- Closes an ER32 collet on a tap, and pulls the collet out again when loosened.
- Screws onto an M40 × 1.5 nose with 16 mm of thread.
- Collet to ISO 15488: 30° front taper; extraction groove 3.6 wide, 29.2 across at its root.
- Customer's slotted ER32 wrench: six slots at 60°, 6.3 wide; tightened to 100 N m.
- Room: 55 mm across; nothing further back than 21 mm behind the nose face, where a sliding joint closes up.
- Coolant and chips; turns at up to 2,000 rpm.
- 3,000 a year.

The seat rubs on the collet under full clamping load while the thread must stay tough. 20MnCr5 allows both: only the 30° seat is carburised and then ground. The nut is turned and threaded from bar, 50 mm across and 23 mm long.

The extractor is a 1.3 mm lip left by a 32.8 mm hole milled 1.4 mm off-centre. On one side it reaches in to 15.0 mm radius, 0.4 short of the groove's root; on the other it backs off to 17.8, so the collet can be tilted in.

The six slots are 3 mm deep and run 13.5 mm back from the front. If only two take the wrench, each carries 100 / (2 × 0.0235) = 2.1 kN, about 120 MPa on its flank. The thinnest wall is 1.8 mm, between slot floor and thread relief. With the nut run home it ends 16.5 mm behind the nose face, clear of the joint.

The model, in CadQuery:

```python
"""Collet nut. Heights count backward from its front; run home, it has the nose face at 6.5 (LIP_TOP)."""

from math import radians, tan
import cadquery as cq

ROOT_R = 0.5
NOSE_M = 40
NUT_D, NUT_H, NUT_FRONT_CHAMFER, NUT_BACK_CHAMFER, NUT_ENTRY_D = 50, 23, 2, 0.8, 41
SLOTS, SLOT_W, SLOT_L, SLOT_FLOOR, SLOT_CHAMFER = 6, 6.3, 13.5, 22, 0.7
NUT_MOUTH_D, NUT_LAND, NUT_CONE_ANGLE, NUT_CONE_TOP = 27.6, 0.3, 30, 3.2  # bears on the collet
NUT_CONE_D = NUT_MOUTH_D + 2 * (NUT_CONE_TOP - NUT_LAND) * tan(radians(NUT_CONE_ANGLE))
LIP_D, LIP_OFFSET, LIP_Z, LIP_TOP, LIP_ROOM_D = 32.8, 1.4, 5.2, 6.5, 37  # pulls the collet out
NUT_RELIEF_D, NUT_RELIEF_W = 40.4, 3


def wrench_slot():
    """The room of one slot in the nut, facing -y."""
    depth = NUT_D / 2 - SLOT_CHAMFER - SLOT_FLOOR
    slot = (
        cq.Workplane("XZ", origin=(0, -SLOT_FLOOR, 0))
        .slot2D(2 * SLOT_L, SLOT_W, 90)
        .extrude(depth)
        .faces(">Y").edges().fillet(ROOT_R)
    )
    flare = (
        cq.Workplane("XZ", origin=(0, -SLOT_FLOOR - depth, 0))
        .slot2D(2 * SLOT_L, SLOT_W, 90)
        .extrude(2 * SLOT_CHAMFER, taper=-45)
    )
    return slot.union(flare)


def round_room(diameter, bottom, height):
    """A turned groove's room, with rounded corners."""
    return (
        cq.Workplane("XY", origin=(0, 0, bottom))
        .circle(diameter / 2)
        .extrude(height)
        .edges("%CIRCLE").fillet(ROOT_R)
    )


slot = wrench_slot()
nut = (
    cq.Workplane("XZ")
    .polyline([
        (NUT_MOUTH_D / 2, 0),
        (NUT_D / 2 - NUT_FRONT_CHAMFER, 0),
        (NUT_D / 2, NUT_FRONT_CHAMFER),
        (NUT_D / 2, NUT_H - NUT_BACK_CHAMFER),
        (NUT_D / 2 - NUT_BACK_CHAMFER, NUT_H),
        (NUT_ENTRY_D / 2, NUT_H),
        (NOSE_M / 2, NUT_H - (NUT_ENTRY_D - NOSE_M) / 2),
        (NOSE_M / 2, LIP_TOP + NUT_RELIEF_W),
        (NUT_MOUTH_D / 2, LIP_TOP),
        (NUT_MOUTH_D / 2, LIP_Z),
        (NUT_CONE_D / 2, NUT_CONE_TOP),
        (NUT_MOUTH_D / 2, NUT_LAND),
    ])
    .close()
    .revolve(360, (0, 0, 0), (0, 1, 0))
    .cut(round_room(NUT_RELIEF_D, LIP_TOP, NUT_RELIEF_W))
    .cut(round_room(LIP_ROOM_D, NUT_CONE_TOP, LIP_Z - NUT_CONE_TOP))
)
nut = nut.cut(
    cq.Workplane("XY", origin=(LIP_OFFSET, 0, LIP_Z)).circle(LIP_D / 2).extrude(LIP_TOP - LIP_Z)
)
for i in range(SLOTS):
    nut = nut.cut(slot.rotate((0, 0, 0), (0, 0, 1), i * 360 / SLOTS))

result = nut
```
